Please design a servo motor's shaft with its magnet carrier. Stations run rearward from the mounting face.

- Output: plain 42 h6, 80 long, from -85, tapped M16.
- Oil seal: 45 bore, -3 to 5.
- Bearings: 45 bore at 22 to 47, 40 bore at 461 to 479, each kept by a circlip.
- Magnets: inner radius 48.05, 81 to 425, in eight 43 mm rows.
- Fillers: four a row at 90°, pegs 3.85 thick and 3 long. The first row starts at 81°, each next row 1.25° further.
- Balance rings: 56 H7 bore, 10 thick, on both ends of the magnet carrier, four M5x20 each on an 84 circle.
- Encoder: 15 H7 bore, from 506 to 537, with two set screws at 534, at 0° and 120°.

The tip takes 2,450 N sideways and 980 N endways; peak torque is 150 N m. Magnets, bearings and encoder must run true to each other. 2,000 a year.

Everything on this shaft must run true, so shaft and magnet drum are one piece of C45, turned from bar and ground between centres. A drum pressed on would add a fit to the error.

The drum is 96 across and 344 long. It has 32 peg holes, 4 wide and 3.5 deep, and M5 threads in both ends. Beside it are 55.96 seats for the rings; the front one also forms the bearing's shoulder. Grinding reliefs end the output, bearing and encoder seats at their shoulders.

Bending is worst at the front circlip's groove, 42.5 across: 2,450 N at 107 mm gives 35 MPa, and the torque adds 10 MPa of shear. C45 carries that easily.

The seal's seat is 44.95, just under the journal, so the bearing slides over it freely. It is hardened and ground for the lip. A flat 0.5 deep and 6 long takes the encoder's set screw at 0° and clocks the encoder to the magnets. The screw at 120° bears on the round seat.

CAD program (FreeCAD, mm):

```python
"""Shaft. One piece with the drum that carries the magnets, so that drum, journals and encoder seat are ground on the same centres."""

from math import cos, radians, sin, tan
import FreeCAD as App
import Part
from FreeCAD import Vector

PITCH = {2.5: 0.45, 3: 0.5, 4: 0.7, 5: 0.8, 6: 1, 8: 1.25, 16: 2}
LEAD_IN, DRILL_POINT = 0.5, 118
SLIP = 0.04  # a balance ring's play on its seat
FRONT_SEAM = 65
STOP_AT = 13
CORE_L = 344
PLATE_T = 3
CORE_FRONT = FRONT_SEAM + STOP_AT + PLATE_T
CORE_REAR = CORE_FRONT + CORE_L
SLOTS = 36
SLOT_PITCH = 360 / SLOTS
POLES = 4
MAGNET_ROWS = 8
MAGNET_ARC = 72
DRUM_D, ROW_L, SKEW = 96, CORE_L / MAGNET_ROWS, SLOT_PITCH / MAGNET_ROWS
MAGNET_PLACES = [(row, pole * 360 / POLES + row * SKEW) for row in range(MAGNET_ROWS) for pole in range(POLES)]
FILLER_ARC = 360 / POLES - MAGNET_ARC
PEG_D = 4
PEG_L = 3
FILLER_PLACES = [(CORE_FRONT + (row + 0.5) * ROW_L, angle + MAGNET_ARC + FILLER_ARC / 2) for row, angle in MAGNET_PLACES]
BALANCE_BORE = 56
BALANCE_T = 10
BALANCE_CIRCLE = 84
BALANCE_SCREW = (5, 20)
BALANCE_ANGLES = (0, 90, 180, 270)
FRONT_BEARING, FRONT_BEARING_AT = (45, 100, 25, 62), 22
REAR_BEARING, REAR_BEARING_AT = (40, 80, 18, 53), 461  # 6208, floating
FRONT_BEARING_END, REAR_BEARING_END = FRONT_BEARING_AT + FRONT_BEARING[2], REAR_BEARING_AT + REAR_BEARING[2]
BEARING_FIT = 0.01
FRONT_CLIP, REAR_CLIP = (42.5, 6.7, 4.7), (37.5, 6, 4.4)  # DIN 471: groove, lug, back
CLIP_SLOT = 1.85
SHAFT_D, SHAFT_OUT, SHAFT_END_L = 42, 85, 80
CENTRE_THREAD, CENTRE_TAP, CENTRE_RELIEF, CENTRE_MOUTH = 16, (36, 45), (17, 12), 23  # DIN 332 D M16
REAR_CENTRE, REAR_CENTRE_MOUTH = (4, 7.5), 8.5  # DIN 332 A 4 x 8.5
SEAL_SEAT_D, REAR_NECK_D, JOURNAL_END, STUB_D, STUB_END, SHAFT_REAR = 44.95, 49, 485, 20, 503, 536
FLAT_DEPTH, FLAT_L = 0.5, 6  # clocks the encoder to the magnets
ENCODER_BORE = 15
ENCODER_PLAY = 0.02


def slope(angle):
    return tan(radians(angle))


def polar(radius, angle):
    return radius * cos(radians(angle)), radius * sin(radians(angle))


def on_circle(diameter, angles):
    return [polar(diameter / 2, a) for a in angles]


BALANCE_TAP = (11.5, 14)


def section(points):
    """Half section for a revolve: (radius, z), or (radius, z, corner radius)."""
    places = [Vector(p[0], 0, p[1]) for p in points]
    corners = []
    for i, (r, z, *corner) in enumerate(points):
        at = places[i]
        if corner:
            back = (places[i - 1] - at).normalize()
            ahead = (places[(i + 1) % len(places)] - at).normalize()
            half = back.getAngle(ahead) / 2
            trim = corner[0] / tan(half)
            middle = at + (back + ahead).normalize() * (corner[0] / sin(half) - corner[0])
            corners.append((at + back * trim, middle, at + ahead * trim))
        else:
            corners.append((at,))
    edges = []
    for last, corner in zip(corners[-1:] + corners[:-1], corners):
        edges.append(Part.LineSegment(last[-1], corner[0]).toShape())
        if len(corner) == 3:
            edges.append(Part.Arc(*corner).toShape())
    return Part.Face(Part.Wire(edges))


def turned(points):
    """The half section revolved about the z axis."""
    return section(points).revolve(Vector(0, 0, 0), Vector(0, 0, 1), 360)


def tap_hole(d, depth):
    """A blind thread at its major diameter, with the drilled hole beyond it; the mouth is on z = 0."""
    core = (d - PITCH[d]) / 2
    return turned([(0, 1), (d / 2, 1), (d / 2, -depth[0]), (core, -depth[0]), (core, -depth[1]), (0, -depth[1] - core / slope(DRILL_POINT / 2))])


def plain_hole(d, depth):
    """A blind hole with the drill's point; the mouth is on z = 0."""
    return turned([(0, 1), (d / 2, 1), (d / 2, -depth), (0, -depth - d / 2 / slope(DRILL_POINT / 2))])


def centre_cone(d):
    """The 60 degree cone of a centre hole; the mouth is on z = 0."""
    height = d / 2 / slope(30)
    return Part.makeCone(0, d / 2, height, Vector(0, 0, -height))


SEAT_R, DRUM_R, ENCODER_SEAT_R = (BALANCE_BORE - SLIP) / 2, DRUM_D / 2, (ENCODER_BORE - ENCODER_PLAY) / 2
FRONT_JOURNAL_R, REAR_JOURNAL_R = (FRONT_BEARING[0] + BEARING_FIT) / 2, (REAR_BEARING[0] + BEARING_FIT) / 2
SHOULDER, SEAT_END = SHAFT_END_L - SHAFT_OUT, CORE_REAR + BALANCE_T + 2
SHAFT_GROOVES = [(FRONT_CLIP[0], FRONT_BEARING_AT - CLIP_SLOT), (REAR_CLIP[0], REAR_BEARING_END)]
SHAFT_FRONT = [(SHAFT_D / 2 - 1, -SHAFT_OUT), (SHAFT_D / 2, 1 - SHAFT_OUT), (SHAFT_D / 2, SHOULDER), (SEAL_SEAT_D / 2 - 0.8, SHOULDER), (SEAL_SEAT_D / 2, SHOULDER + 2),
               (SEAL_SEAT_D / 2, FRONT_BEARING_AT - 1), (FRONT_JOURNAL_R, FRONT_BEARING_AT - 1), (FRONT_JOURNAL_R, FRONT_BEARING_END),
               (SEAT_R - LEAD_IN, FRONT_BEARING_END), (SEAT_R, FRONT_BEARING_END + LEAD_IN), (SEAT_R, CORE_FRONT, 0.8), (DRUM_R - LEAD_IN, CORE_FRONT), (DRUM_R, CORE_FRONT + LEAD_IN)]
SHAFT_BACK = [(ENCODER_SEAT_R - LEAD_IN, SHAFT_REAR), (ENCODER_SEAT_R, SHAFT_REAR - LEAD_IN), (ENCODER_SEAT_R, STUB_END), (STUB_D / 2 - LEAD_IN, STUB_END), (STUB_D / 2, STUB_END - LEAD_IN),
              (STUB_D / 2, JOURNAL_END, 1), (REAR_JOURNAL_R - 1, JOURNAL_END), (REAR_JOURNAL_R, JOURNAL_END - 1), (REAR_JOURNAL_R, REAR_BEARING_AT),
              (REAR_NECK_D / 2 - LEAD_IN, REAR_BEARING_AT), (REAR_NECK_D / 2, REAR_BEARING_AT - LEAD_IN), (REAR_NECK_D / 2, SEAT_END, 2),
              (SEAT_R - 1, SEAT_END), (SEAT_R, SEAT_END - 1), (SEAT_R, CORE_REAR, 0.8), (DRUM_R - LEAD_IN, CORE_REAR), (DRUM_R, CORE_REAR - LEAD_IN)]
SHAFT_SHOULDERS = [(SHAFT_D / 2, SHOULDER, 1), (FRONT_JOURNAL_R, FRONT_BEARING_END, 1), (REAR_JOURNAL_R, REAR_BEARING_AT, -1), (ENCODER_SEAT_R, STUB_END, -1)]
BALANCE_SPOTS, PEG_HOLE = on_circle(BALANCE_CIRCLE, BALANCE_ANGLES), (PEG_D, PEG_L + 0.5)


def relief(r, z, way):
    """The run-out for the grinding wheel where a seat meets its shoulder: DIN 509 E 0.8 x 0.3."""
    depth, ramp, flat = 0.3, 15, 1.4
    return [(r + depth, z - way * (flat + 2 * depth / slope(ramp))), (r - depth, z - way * flat), (r - depth, z, 0.8), (r + 1, z)]


def radial(radius, z, angle):
    """A place on a cylinder, with z pointing outward and y along the axis."""
    turn = App.Rotation(Vector(*polar(1, angle + 90), 0), Vector(0, 0, 1), Vector(*polar(1, angle), 0))
    return App.Placement(Vector(*polar(radius, angle), z), turn)


def facing_front(z):
    """A place on the axis, with z pointing to the front end."""
    return App.Placement(Vector(0, 0, z), App.Rotation(Vector(1, 0, 0), 180))


def facing_rear(z):
    """A place on the axis, with z pointing to the rear end."""
    return App.Placement(Vector(0, 0, z), App.Rotation())


shaft = turned([(0, -SHAFT_OUT), *SHAFT_FRONT, *SHAFT_BACK[::-1], (0, SHAFT_REAR)])
for shoulder in SHAFT_SHOULDERS:
    shaft = shaft.cut(turned(relief(*shoulder)))
for groove, z in SHAFT_GROOVES:
    ring = Part.makeCylinder(DRUM_R, CLIP_SLOT, Vector(0, 0, z)).cut(Part.makeCylinder(groove / 2, CLIP_SLOT, Vector(0, 0, z)))
    shaft = shaft.cut(ring)

peg_hole = plain_hole(*PEG_HOLE)
for z, angle in FILLER_PLACES:
    shaft = shaft.cut(peg_hole.transformed(radial(DRUM_R, z, angle).toMatrix()))

balance_hole = tap_hole(BALANCE_SCREW[0], BALANCE_TAP)
for end in (facing_front(CORE_FRONT), facing_rear(CORE_REAR)):
    for x, y in BALANCE_SPOTS:
        spot = end * App.Placement(Vector(x, y, 0), App.Rotation())
        shaft = shaft.cut(balance_hole.transformed(spot.toMatrix()))

shaft = shaft.cut(Part.makeBox(2 * FLAT_DEPTH, ENCODER_BORE, FLAT_L, Vector(ENCODER_BORE / 2 - FLAT_DEPTH, -ENCODER_BORE / 2, SHAFT_REAR - FLAT_L)))

for tool in (tap_hole(CENTRE_THREAD, CENTRE_TAP), plain_hole(*CENTRE_RELIEF), centre_cone(CENTRE_MOUTH)):
    shaft = shaft.cut(tool.transformed(facing_front(-SHAFT_OUT).toMatrix()))
for tool in (plain_hole(*REAR_CENTRE), centre_cone(REAR_CENTRE_MOUTH)):
    shaft = shaft.cut(tool.transformed(facing_rear(SHAFT_REAR).toMatrix()))

result = shaft.removeSplitter()
Part.show(result)
```
